The part opens and shuts the inlet of a petrol pump 162 times a second at top speed.

Datum is the flat valve seat, positive toward the pump chamber.
- Seat: 7 mm opening in an 11 mm nose.
- Guide: 5 mm bore from 2.7 to 6, with a floor at 6 that stops the part when it has opened by 0.6 mm. Around the disc side the room is 11 mm in diameter.
- Closing spring: 3 mm outside diameter, standing on the floor. It is 4.2 mm long when the valve is open.
- Opening rod: 3.45 mm diameter, pushes on the centre from the seat's side with 13.9 N.
- Shut, it holds 110 bar against feed pressure.
- It must be light and last 10⁹ cycles in petrol.
- Yearly need: 300,000.

A disc on a hollow stem keeps the moving mass low and hides the spring inside. The 8.4 mm disc overlaps the opening by 0.7 mm all round. It is 1.2 mm thick; as a plate supported at 7 mm diameter it sees 1.24 × 11 × 3.5² / 1.2² = 116 MPa at 110 bar.

The stem is 4.95 mm in diameter and 4.2 mm long. Lift, disc and stem add up to 6 mm, so its end meets the guide's floor exactly at 0.6 mm of lift. A 3.3 mm pocket runs the stem's whole length for the spring and leaves a 0.8 mm wall.

Seat, rod and floor all strike it, so it is 420 stainless at 52 HRC. It is small and simple enough to cold-head from 5 mm wire; the hardened piece is then ground.

The part in OpenSCAD (millimetres):

```openscad
/*
Intake valve.

z = 0 is the disc's stem side and z points toward the seat, opposite to the brief.
The face that meets the seat is at z = 1.2.
*/

$fn = 96;

PLAY = 0.05;
EDGE = 0.3;
CAGE_S = 11;
CAGE_L = 9;
CAGE_FLOOR = 1;
DISC_D = 8.4;
DISC_T = 1.2;
VALVE_STEM_D = 5;
VALVE_LIFT = 0.6;
SEAT_NOSE = 2;
SEAT_S = CAGE_S + CAGE_L - SEAT_NOSE;
VALVE_S = SEAT_S - VALVE_LIFT - DISC_T;
VALVE_STEM_L = VALVE_S - CAGE_S - CAGE_FLOOR;
VALVE_SPRING = [0.35, 3, 6, 5.7, VALVE_STEM_L];

stem = VALVE_STEM_D - PLAY;
pocket = VALVE_SPRING[1] + 0.3;

rotate_extrude()
    polygon([
        [0, 0],
        [pocket / 2, 0],
        [pocket / 2, -VALVE_STEM_L],
        [stem / 2 - EDGE, -VALVE_STEM_L],
        [stem / 2, -VALVE_STEM_L + EDGE],
        [stem / 2, 0],
        [DISC_D / 2, 0],
        [DISC_D / 2, DISC_T],
        [0, DISC_T]
    ]);
```
